In a compact servo gearbox, one wheel must turn round a fixed tower and carry its output pinion above it. Heights run from the wheel's lower face.

- Tower, on the wheel's axis: 6.8 mm across at its foot, narrower above, top at 4.7.
- Driving pinion: 11 teeth, module 0.3, 20°, shift +0.55, 9.15 mm away, teeth up to height 1.47. Ratio 51:11.
- The steel output pinion offers a toothed seat 4.24 mm across, from height 4.8 to 6.5, under a 4.95 mm shoulder.
- Another gear turns 0.3 mm below the wheel. On the driving pinion's axis, a 6.2 mm pinion starts at height 1.5 and a 14.9 mm wheel at 6.8.
- Stall torque 0.16 N·m, about 665 rpm, both directions, greased.
- 30,000 a year.

The teeth are needed at the foot of the tower and the output pinion above its top, so the wheel takes the shape of a hat.

The brim carries 51 teeth, 15.3 mm across the tips. It is 1.2 mm thick, which leaves 0.3 mm under the neighbouring pinion. At stall its tooth load is 160 / 7.5 = 21 N, light enough for brass.

The crown is 8 mm inside, 0.6 mm clear of the tower, and 10.4 mm outside. That leaves 0.85 mm to the 6.2 mm pinion beside it. Its 1.7 mm roof has a 4.2 mm bore, 0.04 mm tight on the pinion's toothed seat, and stops against the shoulder. At 6.5 mm overall, the hat passes 0.3 mm under the upper wheel.

I turn it from bar: crown, rim and bore first, then the hollow. The crown lies 1.8 mm inside the tooth roots, so the hob passes over it freely.

The model, in build123d:

```python
"""Second wheel."""

import math
from collections import namedtuple
from build123d import *

Gear = namedtuple("Gear", "module teeth shift angle backlash topping", defaults=[20, 0.02, 0])
SECOND_CENTRES = 9.15


def involute(angle):
    return math.tan(angle) - angle


def mate(pinion, count, centres, backlash=0.02, topping=0):
    """The wheel of so many teeth, shifted to run with the pinion at these centres."""
    alpha, both = math.radians(pinion.angle), pinion.teeth + count
    working = math.acos(pinion.module * both / 2 * math.cos(alpha) / centres)
    shift = both * (involute(working) - involute(alpha)) / (2 * math.tan(alpha)) - pinion.shift
    return Gear(pinion.module, count, round(shift, 2), pinion.angle, backlash, topping)


def tip_d(gear):
    return gear.module * (gear.teeth + 2 + 2 * gear.shift) - gear.topping


PINION_TOPPING = 0.05  # off each pinion's tip diameter, so that its teeth end in a land
PINION_1 = Gear(0.3, 11, 0.55, topping=PINION_TOPPING)
WHEEL_2 = mate(PINION_1, 51, SECOND_CENTRES)
FACE_1, FACE_2, FACE_3, OUTPUT_FACE = 1.1, 1.2, 2.4, 5
BORE_2 = 4.2
HAT_D, HAT_ROOM_D, HAT_ROOF = 10.4, 8, 1.7
GEAR_GAP = 0.3
BREAK = 0.1
END_FLOAT = 0.1  # at each end of every gear, so that the case can't clamp it
BUSH_PROUD = 0.1
DECK_Z = 24.2
WHEEL_1_Z = DECK_Z + BUSH_PROUD + END_FLOAT
WHEEL_2_Z = WHEEL_1_Z + FACE_1 + GEAR_GAP
OUTPUT_Z = WHEEL_2_Z + FACE_2 + GEAR_GAP
OUTPUT_TOP = OUTPUT_Z + OUTPUT_FACE
WHEEL_3_Z = OUTPUT_TOP + GEAR_GAP
STACK_TOP = WHEEL_3_Z + FACE_3
SPLINE_Z = 39.2
SPLINE_TOP = 43.5
HUB_H = 1.5
HUB_Z, UPPER_BEARING_Z = OUTPUT_Z - HUB_H, STACK_TOP + GEAR_GAP


def level(z):
    return Plane.XY.offset(z)


def section(points):
    """A closed outline of (x, z) points in the middle plane."""
    with BuildSketch(Plane.XZ) as side:
        with BuildLine():
            Polyline(*points, close=True)
        make_face()
    return side.sketch


def turned(points, x=0):
    """The solid of revolution of (radius, z) points about an upright axis at x."""
    with BuildPart() as body:
        revolve(section([(x + r, z) for r, z in points]), Axis((x, 0, 0), (0, 0, 1)))
    return body.part


def polar(r, angle):
    return r * math.cos(angle), r * math.sin(angle)


def teeth(gear, z):
    """The outline of an involute gear at height z, one tooth on +x."""
    alpha, pitch_r = math.radians(gear.angle), gear.module * gear.teeth / 2
    base_r, tip_r = pitch_r * math.cos(alpha), tip_d(gear) / 2
    foot_r, root_r = pitch_r + (gear.shift - 1) * gear.module, pitch_r + (gear.shift - 1.25) * gear.module
    thickness = gear.module * (math.pi / 2 + 2 * gear.shift * math.tan(alpha)) - gear.backlash

    def half(r):
        return thickness / (2 * pitch_r) + involute(alpha) - involute(math.acos(min(base_r / r, 1)))

    radii = [foot_r + (tip_r - foot_r) * k / 5 for k in range(6)]
    pitch = 2 * math.pi / gear.teeth
    with BuildSketch(level(z)) as plan:
        with BuildLine():
            for k in range(gear.teeth):
                a = k * pitch
                Spline(*[polar(r, a - half(r)) for r in radii])
                ThreePointArc(polar(tip_r, a - half(tip_r)), polar(tip_r, a), polar(tip_r, a + half(tip_r)))
                Spline(*[polar(r, a + half(r)) for r in reversed(radii)])
                ThreePointArc(polar(foot_r, a + half(foot_r)), polar(root_r, a + pitch / 2), polar(foot_r, a + pitch - half(foot_r)))
        make_face()
    return plan.sketch


HAT_H = OUTPUT_TOP - WHEEL_2_Z
WHEEL_2_BLANK = [(BORE_2 / 2, HAT_H - HAT_ROOF), (HAT_ROOM_D / 2, HAT_H - HAT_ROOF), (HAT_ROOM_D / 2, 0), (tip_d(WHEEL_2) / 2, 0), (tip_d(WHEEL_2) / 2, FACE_2),
                 (HAT_D / 2, FACE_2), (HAT_D / 2, HAT_H - 0.4), (HAT_D / 2 - 0.4, HAT_H), (BORE_2 / 2 + BREAK, HAT_H), (BORE_2 / 2, HAT_H - BREAK)]
OUTPUT_L, RIM_TOP, COLLAR_TOP, NECK_TOP = (z - HUB_Z for z in (SPLINE_TOP, OUTPUT_TOP, UPPER_BEARING_Z, SPLINE_Z))
blank = WHEEL_2_BLANK
gear = WHEEL_2

with BuildPart() as piece:
    add(turned([(r + 0.01 * (abs(2 * r - tip_d(gear)) < 1e-6), z) for r, z in blank]))
    extrude(teeth(gear, -1), amount=OUTPUT_L + 2, mode=Mode.INTERSECT)

result = piece.part
```
